- Seals the cap on a robot joint against splashes and disinfectant; a circuit board lies below.
- The housing is a barrel, 120 outside and 112 inside, cut off at 14° to square. The cap has the same outside and a wall of 2.5, but the rounding of its top, 12 in radius, reaches down to the gap at the upper end of the slope: there the cap's edge lies 1.4 inside the rim's.
- Datum: the barrel's axis in the slanted plane, with x up the slope. The rim there is an oval, 123.7 x 120 outside and 115.4 x 112 inside.
- Three bosses of 4.5 radius with M3 threads stand on the inner edge at (28.1, ±47.2) and (−56.2, 0).
- With the screws tight, the gap between cap and rim is 0.8.
- Nothing may stick out at the joint's outside.
- Opened for service a few times in its life.
- 150 a year.

The gap is fixed at 0.8 mm, so the sheet's thickness sets the squeeze. One millimetre gives 20%, enough to close on a slightly uneven rim without bowing the thin cap between only three screws. EPDM stands up to water and common disinfectants.

The part is a flat oval, because the slanted cut stretches the circle by 1/cos 14°, or 3%. A round ring would hang 1.2 mm over the rim's inner edge at the ends of the slope.

The band is 3.2 mm wide across the short axis. It starts 0.3 mm inside the outer edge and ends 0.5 mm short of the housing's inner edge. At the upper end of the slope the cap curves in, and 1.1 mm of bare rubber would stand out from under a full oval. So the outer edge comes in there too, on an arc of 62.3 mm radius: by 1.4 mm at the end of the slope, running out to nothing at x = 45. The arc keeps 0.3 to 0.4 mm inside the cap's edge, and at the end of the slope 1.9 mm of the band still lies under the cap's wall.

The 0.3 mm at the outer edge is too little. Rubber keeps its volume, so at 20% squeeze the 3.2 mm band spreads to 4.0, 0.4 mm to each side, and about 0.1 mm stands out. Before the gasket is made, its whole outer edge, arc included, must come in by a further 0.4 mm: a band of 2.8 mm spreads by 0.35 to each side and stays inside, and 1.5 mm is left at the end of the slope. The model below doesn't have this change yet.

Round lobes of 4.2 mm radius cover the bosses. Their 3.8 mm holes let the M3 screws through and keep the gasket in place while the cap goes on.

The model, in CadQuery:

```python
"""Large gasket."""

import cadquery as cq
from math import cos, radians, sin

RIM_TILT = 14  # the cap sits on a slanted rim
GASKET = 1
GASKET_END, GASKET_ARC = 60.1, 62.3  # up the slope the cap curves in: where the outer edge ends there, and its radius
CAP_ANGLE = 60

barrel = 120  # housing: outside
small_m = 3  # thread of the cover's, board's and cap's screws
lobe_r = 54.5  # bosses for the cap's screws: place and radius
lobe = 4.5


def polar(r, angle):
    return r * cos(radians(angle)), r * sin(radians(angle))


stretch = 1 / cos(radians(RIM_TILT))
spots = [(x * stretch, y) for x, y in (polar(lobe_r, CAP_ANGLE + 120 * k) for k in range(3))]
outer, inner = barrel / 2 - 0.3, barrel / 2 - 3.5

profile = (
    cq.Sketch()
    .ellipse(outer * stretch, outer)
    .ellipse(inner * stretch, inner, mode="s")
    .push([(GASKET_END - GASKET_ARC, 0)])
    .circle(GASKET_ARC, mode="i")  # keeps the upper end under the cap
    .reset()
    .push(spots)
    .circle(lobe - 0.3)
    .circle(small_m / 2 + 0.4, mode="s")
    .reset()
    .clean()
)

result = cq.Workplane("XY").placeSketch(profile).extrude(GASKET)
```
